An acoustic tracker has to hang under a raft, wholly below floats that reach 250 mm under the top of the deck. Please design the pole that carries it; we need five a year.

Measured down from the top of the deck, a bracket offers two M5 cross bolts, at 23 and 43 mm, and its upper leg covers the pole's head with its underside at 8 mm. With the lower bolt drawn, the pole must swing up on the upper one before the raft is set down. A solid block 15.9 mm square and 40 mm long backs up the bolts inside the pole's head.

The tracker has a spigot 15.6 mm square and 24 mm long, with a 5.3 mm cross hole at half its length, and must keep its heading. Expect fresh water and up to 1 m/s of flow.

The square spigot keeps the heading only in a square bore. Tube of 20 x 20 x 2 mm has a 16 mm bore, which takes both the 15.6 mm spigot and the 15.9 mm block, so I use that, in 6063-T6 for fresh water.

The pole is 245 mm long. Its head lies 13 mm under the top of the deck, so its foot is at 258 mm and the tracker starts 8 mm below the floats.

The upper bolt hole is 10 mm from the end. When the pole swings, its corner sweeps a radius of 14.1 mm, and the bracket leaves 15 mm. Beyond 11.2 mm the head would jam. The second hole is 20 mm further down, and a third, 12 mm from the foot, pins the spigot. All three are 5.3 mm, drilled straight across in one direction.

At 1 m/s the water pushes with roughly 5 N, which is next to nothing for this section.

The model, in build123d:

```python
"""Tracker pole, drawn lying along X and centred on the origin.

Its head, at x = 122.5, hangs 13 mm under the top of the deck; its foot is at x = -122.5.
"""

import math
from build123d import *

FRAME_L, FRAME_W, EAVE, ROOF_R = 1140, 810, 250, 2070
TUBE, TUBE_WALL = 20, 2
POST_X = (FRAME_L - TUBE) / 2
INNER_L, INNER_W = FRAME_L - 2 * TUBE, FRAME_W - 2 * TUBE
ROOF_CENTRE = EAVE - math.sqrt(ROOF_R**2 - (FRAME_L / 2) ** 2)
POST_TOP = ROOF_CENTRE + math.sqrt(ROOF_R**2 - POST_X**2) - 0.1
POST_SLOPE = math.degrees(math.asin(POST_X / ROOF_R))
CROWN_PLATE = (150, TUBE, 3)
MID_POST = ROOF_CENTRE + math.sqrt((ROOF_R - TUBE) ** 2 - (CROWN_PLATE[0] / 2) ** 2) - CROWN_PLATE[2]
SIDE_BRACE = (INNER_L / 2 - TUBE / 2, 27.5)  # span, slope
END_BRACE = (INNER_W, 15)
POLE_L = 245
POLE_BOLTS = (10, 30)
TRACKER_SPIGOT = 24
FRONT = (0, -1, 0)
UP = (0, 0, 1)


def spot(origin, z_dir=UP, x_dir=None):
    return Plane(origin, x_dir=x_dir, z_dir=z_dir).location


def turned(*corners):
    """The solid that an outline of (radius, z) corners sweeps about Z."""
    with BuildPart() as part:
        with BuildSketch(Plane.XZ):
            Polygon(*corners, align=None)
        revolve(axis=Axis.Z)
    return part.part


def hole(at, along, d, depth, tap=0, tap_depth=0):
    return {"at": tuple(at), "along": tuple(along), "d": d, "depth": depth, **({"tap": tap, "tap_depth": tap_depth} if tap else {})}


def drilled(holes):
    """What the drills and taps of these holes take away."""
    cuts = []
    for h in holes:
        r = h["d"] / 2
        mouth = [(h["tap"] / 2, -1), (h["tap"] / 2, h["tap_depth"]), (r, h["tap_depth"])] if "tap" in h else [(r, -1)]
        if "countersink" in h:
            mouth = [(h["countersink"] / 2 + 1, -1), (r, h["countersink"] / 2 - r)]
        cuts.append(spot(h["at"], h["along"]) * turned((0, -1), *mouth, (r, h["depth"]), (0, h["depth"] + 0.6 * r)))
    return cuts


def square_tube(length, start=0, end=0, holes=()):
    """Frame tube along X; its ends lean by start and end degrees toward +X as z rises."""
    lean = lambda angle: TUBE / 2 * math.tan(math.radians(angle))
    with BuildPart() as part:
        with BuildSketch(Plane.XZ):
            Polygon((-length / 2 - lean(start), -TUBE / 2), (length / 2 - lean(end), -TUBE / 2), (length / 2 + lean(end), TUBE / 2), (-length / 2 + lean(start), TUBE / 2), align=None)
        extrude(amount=TUBE / 2, both=True)
        Box(2 * length, TUBE - 2 * TUBE_WALL, TUBE - 2 * TUBE_WALL, mode=Mode.SUBTRACT)
        if holes:
            add(drilled(holes), mode=Mode.SUBTRACT)
    return part.part


def brace(span, slope):
    return span / math.cos(math.radians(slope)), slope, slope


def vent(x=0):
    return hole((x, 0, -TUBE / 2), UP, 3, TUBE_WALL + 1)  # lets the air out while the tube is welded shut


def cross_hole(x, width=TUBE):
    return hole((x, width / 2, 0), FRONT, 5.3, width + 1)


TUBES = {  # length, lean of both ends, holes
    "side_rail": (INNER_L, 0, 0, [vent(100)]),
    "cross_tube": (INNER_W, 0, 0, [vent(100)]),
    "corner_post": (POST_TOP + TUBE, 0, POST_SLOPE, []),
    "mid_post": (MID_POST, 0, 0, [vent()]),
    "side_brace": (*brace(*SIDE_BRACE), [vent()]),
    "end_brace": (*brace(*END_BRACE), [vent()]),
    "tracker_pole": (POLE_L, 0, 0, [*[cross_hole(POLE_L / 2 - x) for x in POLE_BOLTS], cross_hole((TRACKER_SPIGOT - POLE_L) / 2)]),
}

result = square_tube(*TUBES['tracker_pole'])
```
